This part carries the gear motor that drives the ball feed of a table tennis robot, inside a plastic column. Datum: the motor's shaft axis, x right, y up.

- The gearbox bolts on from behind: a round boss 10 across and 0.8 high on the axis, M3 threads at (±9, −8) and (±9, 25).
- The column offers three bosses of equal height for 2.9 mm tapping screws, at (−21.5, −10.5), (−21.5, 31.5) and (22, 31.5).
- The pinion on the shaft meshes with a gear centred at (25.5, −25.5). That gear's shaft ends in a 9 mm washer in the plane of the boss tips; keep clear of it.
- Free width: x = −26.7 to 30.5, between a wall and a circuit board.
- Load: motor of 156 g; 62 N at the pinion's 12 mm pitch radius when stalled.
- 4,000 a year, indoors.

All the fixing points lie in one plane, so a flat plate does the job. I cut it by laser from 1.5 mm galvanised sheet: no bends, no tool to pay for, and every hole comes from one setting. That matters because the bracket fixes the distance between the gears.

An 11 mm hole clears the gearbox's boss. Four 3.4 mm holes take its M3 screws and three of 3.2 mm the tapping screws.

The outline is as wide as the holes need, from x = −26 to 26.5, which leaves 4 mm to the board. The lower right corner is cut away on a slant, so the plate stays more than 8 mm clear of the washer on the neighbouring shaft.

At stall the tooth force and its torque put about 40 N on the worst of the three screws, which is little for the screws and the sheet.

The model, in FreeCAD:

```python
"""Motor bracket. x is right and y up, as in the brief, but the motor's shaft axis stands at (-25.5, 120.5); the gearbox lies against the face at z = 0."""

import math
import FreeCAD as App
import Part
from FreeCAD import Vector

CLEAR_D = 3.2
PICKUP_Z = 95
FEED_MODULE = 1
FEED_GEAR_TEETH = 48
FEED_PINION_TEETH = 24
FEED_ANGLE = 135
BRACKET_T = 1.5
BRACKET_SCREWS = [(-47, 110), (-47, 152), (-3.5, 152)]
FEED_HOLES = [(x, y) for x in (-9, 9) for y in (-8, 25)]  # M3 pattern of the 46 x 32 worm gearbox


def sin(angle):
    return math.sin(math.radians(angle))


def cos(angle):
    return math.cos(math.radians(angle))


def polar(radius, angle, about=(0, 0)):
    return about[0] + radius * cos(angle), about[1] + radius * sin(angle)


PICKUP = (0, PICKUP_Z)
FEED_AT = polar(FEED_MODULE * (FEED_GEAR_TEETH + FEED_PINION_TEETH) / 2, FEED_ANGLE, PICKUP)
FEED_SCREWS = [(FEED_AT[0] + x, FEED_AT[1] + y) for x, y in FEED_HOLES]
BRACKET_HOLES = [(FEED_AT, 11), *[(at, 3.4) for at in FEED_SCREWS], *[(at, CLEAR_D) for at in BRACKET_SCREWS]]


def bracket_outline():
    corners = [(-51.5, 105), (-9, 105), (1, 146), (1, 157), (-51.5, 157)]
    points = [Vector(x, y, 0) for x, y in corners]
    return Part.Face(Part.makePolygon(points + points[:1]))


bracket = bracket_outline().extrude(Vector(0, 0, BRACKET_T))
upright = [e for e in bracket.Edges if e.BoundBox.ZLength > BRACKET_T / 2]
bracket = bracket.makeFillet(3, upright)
for at, d in BRACKET_HOLES:
    bracket = bracket.cut(Part.makeCylinder(d / 2, BRACKET_T + 2, Vector(*at, -1)))

result = bracket
Part.show(result)
```
